The outer cheek of a prosthetic knee shows a bearing, the end of the knee shaft and a milled pocket, and all three need shielding from splashes and from trouser cloth. They lie in a flat recess 28 mm from the knee's middle plane; nothing stands above its floor. From the knee axis, the recess has its corners at 27 mm ahead and 20 up, 16 behind and 15 up, 16 behind and 18 down, 16 ahead and 122 down, and 27 ahead and 60 down, rounded in that order by 8, 16, 48, 8 and 48 mm and then enlarged by 0.3 mm all round. The floor itself ends about 20 mm ahead of the axis, where the cheek curves inward below it; at 27 mm ahead the cheek is only 26.4 mm from the middle plane. M2.5 threads are at 16 ahead and 13 up, and at 12 ahead and 72 down. Stay within 37 mm of the middle plane. 200 a year.

Cloth slides over this face at every step, so it should have no edge to catch. I make a low dome, 5 mm high, whose outline draws in by 0.5 mm at 2 mm height, 2.5 at 4 mm and 5 at the top. That puts it 33 mm from the middle plane.

The outline is the recess without its 0.3 mm enlargement. That leaves an even gap where the recess has a wall, and there the flat rim lies on the recess floor over a bead of sealant. Ahead of 20 mm a flat back would overhang the cheek by up to 1.6 mm, an open edge that cloth can catch. So a lip fills that room: it reaches 1.4 mm below the floor and leaves 0.1 to 0.3 mm over the cheek for the sealant. With the dome's steep first 2 mm it would make a wall 3.4 mm high, so the front is cut to a 45° slope from the cheek up to the crown. Round the corners at both ends of the front, the slope steepens into the dome's own wall.

It carries no load, so sintered PA12 with paint is enough, and the curved crown costs nothing extra to print. Two holes of 2.9 mm pass a 2 mm floor, with 5.4 mm recesses that sink the screw heads. The back is hollowed 4 mm deep over a field of 27 × 28 mm round the shaft and a slot below it, which leaves a 1 mm skin there.

CAD program (FreeCAD, mm):

```python
"""Outer side cap. The origin lies on the knee axis at the recess floor, 28 mm from the middle plane; the toes point to -y, up is +z, and the finished cap rises toward -x."""

import math

import FreeCAD as App
import Part
from FreeCAD import Vector

SCREW_HOLE = 2.9
SCREW_RECESS = 5.4
SCREW_FLOOR = 2
CAP_H = 5
CAP_R = 8
CAP_EDGE = [(-27, 20), (16, 15), (16, -18), (-16, -122), (-27, -60)]
CAP_CROWN = [(0, 0), (2, 0.5), (4, 2.5), (CAP_H, 5)]  # height, inset
CAP_SCREWS = [(-16, 13), (-12, -72)]
CAP_LIP = [(0.2, -20.1), (-2.1, -30), (0.2, -30)]  # height, y; fills the room over the cheek ahead of the recess floor
COVER_GAP = 0.3
SLOPE_DROP = 1.7  # the front slope starts so far below the recess floor
THROUGH = 120
GROOVE_W = 14
GROOVE_H = 30
GROOVE_AT = (-4, -27)
SENSOR_W = 25
SENSOR_H = 26
SENSOR_AT = (-5, -5)
SENSOR_ROOM = 4
X = Vector(1, 0, 0)


def hole(piece, at, along, d, depth):
    """A flat-bottomed hole in the piece."""
    return piece.cut(Part.makeCylinder(d / 2, depth, at, along))


def rounded_block(at, width, height, radius):
    """A block with rounded corners, SENSOR_ROOM deep from the recess floor."""
    y, z = at
    block = Part.makeBox(SENSOR_ROOM, width, height, Vector(0, y - width / 2, z - height / 2))
    return block.makeFillet(radius, [e for e in block.Edges if e.BoundBox.XLength > SENSOR_ROOM / 2])


def cap_wire(height, inset=0):
    """The cap's outline at a height, with rounded corners, drawn in by the inset."""
    corners = [Vector(height, y, z) for y, z in CAP_EDGE]
    radii = [CAP_R, 2 * CAP_R, 6 * CAP_R, CAP_R, 6 * CAP_R]
    arcs = []
    for i, (corner, radius) in enumerate(zip(corners, radii)):
        back = (corners[i - 1] - corner).normalize()
        ahead = (corners[(i + 1) % len(corners)] - corner).normalize()
        inward = (back + ahead).normalize()
        half = back.getAngle(ahead) / 2
        centre = corner + inward * (radius / math.sin(half))
        reach = radius / math.tan(half)
        scale = (radius - inset) / radius
        arcs.append((
            centre + (corner + back * reach - centre) * scale,
            centre - inward * (radius - inset),
            centre + (corner + ahead * reach - centre) * scale,
        ))
    edges = []
    for i, arc in enumerate(arcs):
        edges.append(Part.LineSegment(arcs[i - 1][2], arc[0]).toShape())
        edges.append(Part.Arc(*arc).toShape())
    return Part.Wire(edges)


def side_cap():
    """The cap on the +x cheek."""
    cap = Part.makeLoft([cap_wire(height, inset) for height, inset in CAP_CROWN], True, False, False, 8)
    lip = [Vector(height, y, -THROUGH) for height, y in CAP_LIP]
    lip = Part.Face(Part.makePolygon(lip + lip[:1])).extrude(Vector(0, 0, 2 * THROUGH))
    cap = cap.fuse(lip).removeSplitter()
    # The recess's outline, led back at 45 degrees as it rises, trims the lip and slopes the front
    slope = Part.Face(cap_wire(-SLOPE_DROP, -COVER_GAP))
    cap = cap.common(slope.extrude(Vector(1, 1, 0).normalize() * (3 * CAP_H)))
    room = rounded_block(SENSOR_AT, SENSOR_W + 2, SENSOR_H + 2, 2)
    groove = rounded_block(GROOVE_AT, GROOVE_W, GROOVE_H, 3.5)
    cap = cap.cut(room.fuse(groove).removeSplitter())
    for at in CAP_SCREWS:
        cap = hole(cap, Vector(0, *at), X, SCREW_HOLE, SCREW_FLOOR)
        cap = hole(cap, Vector(SCREW_FLOOR, *at), X, SCREW_RECESS, CAP_H)
    return cap.removeSplitter()


result = side_cap().mirror(Vector(0, 0, 0), X)
Part.show(result)
```
